- Datum: x 0 is the front face of two fixed posts, forward positive; z 0 is the step at the foot of each; y 0 is midway between them.
- Job: carry the lower edge of a removable 1 kg ABS door on those posts, hold two magnets, and centre the door sideways each time it is put back.
- Posts: 24 wide, centred at y ±86, 26 high above the step; the step is 12 deep. Each has a 10 × 3 mm magnet in its face at z 14.
- Door's inner face at z 14: x 21 in the middle, 20 at y 86, 18 at y 103. It leans back 0.8 mm per 10 mm of height.
- Cleaners refit the door by feel, without looking.
- Dry, behind the cover. 200 a year.

Refitting by feel means the pad must find the posts by itself. Each end has a cheek that reaches 6 mm back past the outer side of its post. The cheeks start 1.5 mm clear at their tips and close to 0.4 mm at the root, so the door slides in and ends up centred.

The two ends are 28 mm high blocks that stand on the steps and carry the door's weight. A thin strip joins them, so the spacing between the magnets is right before the glue sets. The front follows the door's curve with a 0.2 mm gap for the glue.

Pockets of 10.2 mm diameter and 3 mm depth, at z 14 and y ±86, put the magnets flush and face to face with those in the posts.

The curved front would be slow to mill, and 200 a year doesn't pay for a mould, so it is printed in ABS, which bonds to the ABS door. Lying flat, its walls stand upright or nearly so and need no supports.

CAD program (CadQuery, mm):

```python
"""Lower door pad, drawn in the whole product's coordinates: the brief's datum lies at x 425, y 0, z 348."""

import math
import cadquery as cq

SIDES = (-1, 1)  # right, left
SKIN = [(80, 450, -262, 341, 3.6), (225, 454, -272, 335, 3.5), (325, 452, -286, 330, 3.4), (475, 437, -293, 323, 3.25), (635, 405, -297, 315, 3.1),
        (795, 357, -338, 305, 2.9), (935, 301, -376, 293, 2.75), (1075, 238, -372, 280, 2.6), (1125, 214, -366, 275, 2.55)]
SKIN_LEVELS, ROUND = range(80, 1121, 80), range(180, 540, 10)
WIDEST_X, REAR_FULLNESS = -25, 6
WALL = 3
BOND = 0.2
SILL_Z = 346
LATCH_Y = 86
LATCH_W = 24
LOW_LATCH = (425, 362)


def polar(radius, angle):
    return radius * math.cos(math.radians(angle)), radius * math.sin(math.radians(angle))


def span(middle, width):
    return middle - width / 2, middle + width / 2


def row_at(rows, z):
    """Front, rear, half width and fullness at any height, on a smooth curve through the rows."""
    def rate(i, j):
        a, b = rows[max(i - 1, 0)], rows[min(i + 1, len(rows) - 1)]
        return (b[j] - a[j]) / (b[0] - a[0])
    k = max(min(sum(r[0] <= z for r in rows) - 1, len(rows) - 2), 0)
    h = rows[k + 1][0] - rows[k][0]
    t = (z - rows[k][0]) / h
    return [(1 + 2 * t) * (1 - t) ** 2 * rows[k][j] + t * (1 - t) ** 2 * h * rate(k, j) + t * t * (3 - 2 * t) * rows[k + 1][j] + t * t * (t - 1) * h * rate(k + 1, j) for j in range(1, len(rows[0]))]


def spot(rows, z, angle):
    front, rear, half, fullness = row_at(rows, z)
    c, s = polar(1, angle)
    n, length = (fullness, front - WIDEST_X) if c > 0 else (REAR_FULLNESS, WIDEST_X - rear)
    q = (abs(c) ** n + abs(s) ** n) ** (-1 / n)
    return cq.Vector(WIDEST_X + length * c * q, half * s * q, z)


def outward(rows, z, angle):
    return (spot(rows, z, angle + 0.1) - spot(rows, z, angle - 0.1)).cross(spot(rows, z + 1, angle) - spot(rows, z - 1, angle)).normalized()


def sunk(rows, z, angle, depth):
    """The point at height z that lies depth under the surface."""
    n = outward(rows, z, angle)
    return spot(rows, z, angle) - cq.Vector(n.x, n.y, 0) * (depth / (1 - n.z ** 2))


def ring(points):
    return cq.Wire.assembleEdges([cq.Edge.makeSpline(points, periodic=True, parameters=list(range(len(points) + 1)))])


def lofted(rows, levels, depth):
    return cq.Solid.makeLoft([ring([sunk(rows, z, angle, depth) for angle in ROUND]) for z in levels])


BEHIND = WALL + BOND

latch = LOW_LATCH
z0 = SILL_Z + 2
z1 = LOW_LATCH[1] + 14
strip_x = 440
cheek = LATCH_Y + LATCH_W / 2
inner, outer = span(LATCH_Y, LATCH_W + 10)

# left half of the plan, from the strip out to the cheek and forward past the skin
half_plan = [
    (strip_x, inner),
    (latch[0], inner),
    (latch[0], cheek + 0.4),
    (latch[0] - 6, cheek + 1.5),
    (latch[0] - 6, outer),
    (500, outer),
]

magnet_pockets = (
    cq.Workplane("YZ", origin=(latch[0], 0, latch[1]))
    .pushPoints([(s * LATCH_Y, 0) for s in SIDES])
    .circle(10.2 / 2)
    .extrude(3)
)

pad = (
    cq.Workplane("XY", origin=(0, 0, z0))
    .polyline(half_plan + [(x, -y) for x, y in reversed(half_plan)])
    .close()
    .extrude(z1 - z0)
    .intersect(cq.Workplane(obj=lofted(SKIN, SKIN_LEVELS, BEHIND)))
    .cut(magnet_pockets)
)

result = pad
```
